- Main frame of a small three-wheel robot base. It holds three gearmotors and the posts of a deck above.
- Datum: centre of its top face, 46 mm above the floor. Nothing may hang lower than 38 mm below the datum.
- Motors: three, 120 degrees apart, axes radial and 22 mm below the datum. Mounting faces look outward, 87.5 mm from the centre. Each body is 22 mm across, with a 1 mm chamfer round its front edge, and runs 65 mm inward. On its face are a 10 mm pilot, 2 mm high, and three M2 threads at 8.5 mm radius, one straight above the axis.
- Posts: six with M3 studs, in pairs 15 mm each side of a motor's axis and 78 mm out. They can be tightened only from above.
- Load: 41 N upward at each wheel, up to 117.8 mm out; 1.3 N m of motor torque.
- Users fix boards of any hole pattern with M3 screws, and pass plugs of 5 x 14 mm.
- Dry rooms; 1,000 a year, without press tools.

The motor faces stand square to the deck, so I fold them from the same sheet: 2 mm 5052-H32, laser cut, with two bends at each tip. The first makes a 43 mm wide flange. The second turns a 12 mm lip inward, which stiffens the free edge and ends 36 mm below the datum.

Each flange has a 10.4 mm pilot hole and three 2.4 mm screw holes. Its 2 mm thickness equals the pilot's height.

Between wheel and posts the load makes 41 x 39.8 = 1,630 N mm. The curved cable slot leaves about 35 mm of width, so the stress is 1,630 / 23.3 = 70 MPa, well below yield.

The post holes are 4.2 mm, for M3 self-clinching nuts pressed in from below, so nobody has to hold a nut. Slots 3.4 mm wide take M3 screws at many spacings. The curved slots are 6.5 mm wide and pass the plugs.

CAD program (CadQuery, mm):

```python
"""Lower deck. z = 0 is its top face. Each tip folds down into a flange, and in again into a lip."""

import math

import cadquery as cq

CORNERS = (0, 120, 240)  # the drives, counted round from -y
SHEET = 2
BEND_R = 2  # one sheet thickness, the tightest that 5052 bears
DECK_TIP = 87.5  # centre to a flange's inner face
TIP_W = 43
LOWER_Z = 46  # top face of the lower deck
LIP_Z = 10  # underside of the lip that is folded in under each gearhead
LIP_W = 12
LIP_CORNER_R = 5
CENTRE_D = 20
M3_CLEAR, M2_CLEAR = 3.4, 2.4  # ISO 273
SLOT_W = M3_CLEAR
RAYS, RAY_FROM, RAY_TO = 8, 17, 58.5
SLOT_L = 31.5
SLOT_PLACES = ((19.5, 43), (47.5, 19.5))  # each mirrored into the four quarters
BOW_AT, BOW_W, BOW_CHORD, BOW_RISE = 70.3, 6.5, 21, 1.6  # curved cable slots
POST_AT, POST_PITCH = 78, 30
CLINCH_HOLE = 4.2
WHEEL_R = 24
PILOT_D, PILOT_PLAY = 10, 0.4
MOTOR_SCREW_AT = 8.5
MOTOR_SCREWS = 3


def deck_corners(tip):
    """The six corners of a triangle with its tips cut off."""
    corners = []
    for turn in CORNERS:
        c, s = math.cos(math.radians(turn)), math.sin(math.radians(turn))
        for x in (-TIP_W / 2, TIP_W / 2):
            corners.append((x * c + tip * s, x * s - tip * c))
    return corners


def deck_openings(post_hole):
    """Centre hole and slots, and the holes at the posts."""
    bow_r = ((BOW_CHORD / 2) ** 2 + BOW_RISE**2) / (2 * BOW_RISE)
    bow_y = bow_r - BOW_AT  # centre of the bow's arc
    half_angle = math.asin(BOW_CHORD / 2 / bow_r)
    near, far = bow_r - BOW_W / 2, bow_r + BOW_W / 2

    def on_bow(r, angle):
        return (r * math.sin(angle), bow_y - r * math.cos(angle))

    corner = (
        cq.Workplane("XY")
        .moveTo(*on_bow(far, -half_angle))
        .threePointArc(on_bow(far, 0), on_bow(far, half_angle))
        .tangentArcPoint(on_bow(near, half_angle), relative=False)
        .threePointArc(on_bow(near, 0), on_bow(near, -half_angle))
        .tangentArcPoint(on_bow(far, -half_angle), relative=False)
        .close()
        .pushPoints([(-POST_PITCH / 2, -POST_AT), (POST_PITCH / 2, -POST_AT)])
        .circle(post_hole / 2)
        .extrude(-SHEET)
    )
    openings = (
        cq.Workplane("XY")
        .circle(CENTRE_D / 2)
        .polarArray((RAY_FROM + RAY_TO) / 2, 0, 360, RAYS)
        .slot2D(RAY_TO - RAY_FROM, SLOT_W)
    )
    for x, y in SLOT_PLACES:
        openings = openings.rarray(2 * x, 2 * y, 2, 2).slot2D(SLOT_L, SLOT_W, 90)
    openings = openings.extrude(-SHEET)
    for turn in CORNERS:
        openings = openings.union(corner.rotate((0, 0, 0), (0, 0, 1), turn))
    return openings


def motor_holes():
    """Pilot and screw holes of a flange, about the axle; one screw stands at the top."""
    return (
        cq.Workplane("XZ", origin=(0, -DECK_TIP, WHEEL_R - LOWER_Z))
        .circle((PILOT_D + PILOT_PLAY) / 2)
        .polarArray(MOTOR_SCREW_AT, 90, 360, MOTOR_SCREWS)
        .circle(M2_CLEAR / 2)
        .extrude(SHEET)
    )


outer, bottom = DECK_TIP + SHEET, LIP_Z - LOWER_Z
root, lip_end = DECK_TIP - BEND_R, outer - LIP_W
outer_r = BEND_R + SHEET
flange = (
    cq.Workplane("YZ")
    .moveTo(-root, 0)
    .radiusArc((-outer, -outer_r), -outer_r)
    .lineTo(-outer, bottom + outer_r)
    .radiusArc((-root, bottom), -outer_r)
    .lineTo(-lip_end, bottom)
    .lineTo(-lip_end, bottom + SHEET)
    .lineTo(-root, bottom + SHEET)
    .radiusArc((-DECK_TIP, bottom + outer_r), BEND_R)
    .lineTo(-DECK_TIP, -outer_r)
    .radiusArc((-root, -SHEET), BEND_R)
    .close()
    .extrude(TIP_W / 2, both=True)
    .edges("|Z and >Y")
    .fillet(LIP_CORNER_R)
    .cut(motor_holes())
)

deck = (
    cq.Workplane("XY")
    .polyline(deck_corners(root))
    .close()
    .extrude(-SHEET)
    .cut(deck_openings(CLINCH_HOLE))
)
for turn in CORNERS:
    deck = deck.union(flange.rotate((0, 0, 0), (0, 0, 1), turn))

result = deck
```
